Inside a drive wheel's hub, three planets push this internal gear round, and it turns the hub. Measure from its face on the hub's rib.

The hub centres it in a Ø296 bore. Four M8 screws hold it, on a 279 mm circle at 22.5° and every 90° on; the rib offers 17 mm of thread. The planets have 42 teeth of module 2.5 at 20°, are 18 mm wide from 2.1 to 20.1 mm, and stand on a 75 mm radius. The hub's other ring gear, 39.5 mm wide, meshes at the same module and pitch diameter. The hub cover leaves 61 mm of depth.

Torque is 180 N·m rated and 450 N·m at peak, in both directions, in semi-fluid grease. We need 200 a year.

Planets of 52.5 mm pitch radius on a 75 mm orbit need a pitch diameter of 255 mm, so 102 teeth. The other ring gear has the same teeth, and one broach cuts both.

Each planet pushes with only 450 / 3 / 0.1275 = 1.2 kN at peak. Quenched and tempered 42CrMo4 plate carries that without hardening after the teeth are cut, which would distort so thin a ring. The blank is flame cut and milled, its outside is ground, and then it is broached right through.

At 24.5 mm wide it covers the planets with 2 mm to spare at one side and 4 mm at the other. The outside is 0.08 mm under the hub's bore, so the gear runs true with the hub. Four M8 are enough: the torque is 3.2 kN at their circle, well within their clamping friction. The 9 mm holes leave 4.4 mm to the tooth roots and 4 mm to the outside.

The part in build123d (millimetres):

```python
"""First ring gear."""

import math
from build123d import *

CLEARANCE = {5: 5.5, 8: 9, 10: 11, 12: 13.5}  # ISO 273
LEAD_IN = 0.5
GROUND_PILOT = 0.08
PRESSURE_ANGLE, BACKLASH = 20, 0.05  # each gear's teeth are thinner by this share of the module
RING_GEAR_D = 296
MODULE = 2.5
ANNULUS_TEETH = 102
RING1_W = 24.5
RING_GEAR_PCD = 279


def polar(r, angle):
    return r * math.cos(math.radians(angle)), r * math.sin(math.radians(angle))


def angles(count, start=0):
    return [start + 360 * k / count for k in range(count)]


def bolt_circle(pcd, count, start=0):
    return [polar(pcd / 2, a) for a in angles(count, start)]


RING1_BOLTS = bolt_circle(RING_GEAR_PCD, 4, 22.5)
DOWN = (Align.CENTER, Align.CENTER, Align.MAX)


def corners(steps, edge=LEAD_IN, inside=False, cones=None):
    """The (diameter, z) corners of a stepped shaft or bore, with every outside edge chamfered; a step in cones begins with a lead-in: (first diameter, length)."""
    z, rows = steps[0], steps[1:]
    into = 1 if inside else -1
    points = []
    for k, (d, end) in enumerate(rows):
        before, after = [edge if not 0 <= n < len(rows) else min(edge, max(into * (rows[n][0] - d) / 2, 0)) for n in (k - 1, k + 1)]
        first, length = (cones or {}).get(d, (d + 2 * into * before, before))
        for point in ((first, z), (d, z + length), (d, end - after), (d + 2 * into * after, end)):
            if not points or math.dist(point, points[-1]) > 1e-6:
                points.append(point)
        z = end
    return points


def section(points):
    """A half section through (diameter, z) corners, to be revolved about Z."""
    return Face(Wire.make_polygon([(d / 2, 0, z) for d, z in points]))


def half_section(outside, inside=None, edge=LEAD_IN, cones=None):
    """The half section of a turned piece between its outside steps and its bore."""
    bore = corners(inside, edge, True, cones) if inside else [(0, outside[0]), (0, outside[-1][1])]
    return section(corners(outside, edge, cones=cones) + bore[::-1])


def flank(module, teeth, thin, low, high, angle=PRESSURE_ANGLE):
    """(radius, half the tooth's angle) along an involute flank between two radii."""
    alpha = math.radians(angle)
    pitch_r = module * teeth / 2
    base = pitch_r * math.cos(alpha)
    half = (math.pi * module / 2 - thin) / (2 * pitch_r) + math.tan(alpha) - alpha
    start = max(low, base)
    radii = [start + (high - start) * (k / 4) ** 1.5 for k in range(5)]
    points = [(r, math.degrees(half - math.tan(math.acos(base / r)) + math.acos(base / r))) for r in radii]
    return [(low, points[0][1])] * (low < base) + points


def toothed(teeth, points):
    """A gear's outline from one flank, with a tooth on +X."""
    edges = []
    (root, foot), (tip, land) = points[0], points[-1]
    for a in angles(teeth):
        rise, fall = ([Vector(*polar(r, a + side * half)) for r, half in points] for side in (-1, 1))
        curves = [[Edge.make_line(*side[:2]), Edge.make_spline(side[1:])] if len(side) > 5 else [Edge.make_spline(side)] for side in (rise, fall)]
        edges += [*curves[0], Edge.make_three_point_arc(rise[-1], polar(tip, a), fall[-1]), *curves[1][::-1],
                  Edge.make_three_point_arc(fall[0], polar(root, a + 180 / teeth), polar(root, a + 360 / teeth - foot))]
    return Face(Wire(edges))


ANNULUS_FLANK = flank(MODULE, ANNULUS_TEETH, -BACKLASH * MODULE, MODULE * (ANNULUS_TEETH / 2 - 1) - 0.2, MODULE * (ANNULUS_TEETH / 2 + 1.25))


def ring_gear_steps(width):
    return (0, (RING_GEAR_D - GROUND_PILOT, width)), (0, (MODULE * (ANNULUS_TEETH - 2), width))


def at(points, z=0, flip=False):
    """Places on the face at height z; a flipped one looks down."""
    return [Location((x, y, z), (180 * flip, 0, 0)) for x, y in points]


def drill(places, d, depth, mouth=0.0):
    """Holes into the face at each place, with a chamfered mouth."""
    with Locations(*places):
        Cylinder(d / 2, depth, align=DOWN, mode=Mode.SUBTRACT)
        if mouth:
            Cone(d / 2, d / 2 + mouth, mouth, align=DOWN, mode=Mode.SUBTRACT)


def ring_gear(width, bolts):
    with BuildPart(mode=Mode.PRIVATE) as gear:
        revolve(half_section(*ring_gear_steps(width)), Axis.Z)
        drill(at(bolts, width), CLEARANCE[8], width)
        extrude(toothed(ANNULUS_TEETH, ANNULUS_FLANK), width, dir=(0, 0, 1), mode=Mode.SUBTRACT)
    return gear.part


with BuildPart() as gear:
    add(ring_gear(RING1_W, RING1_BOLTS))

result = gear.part
```
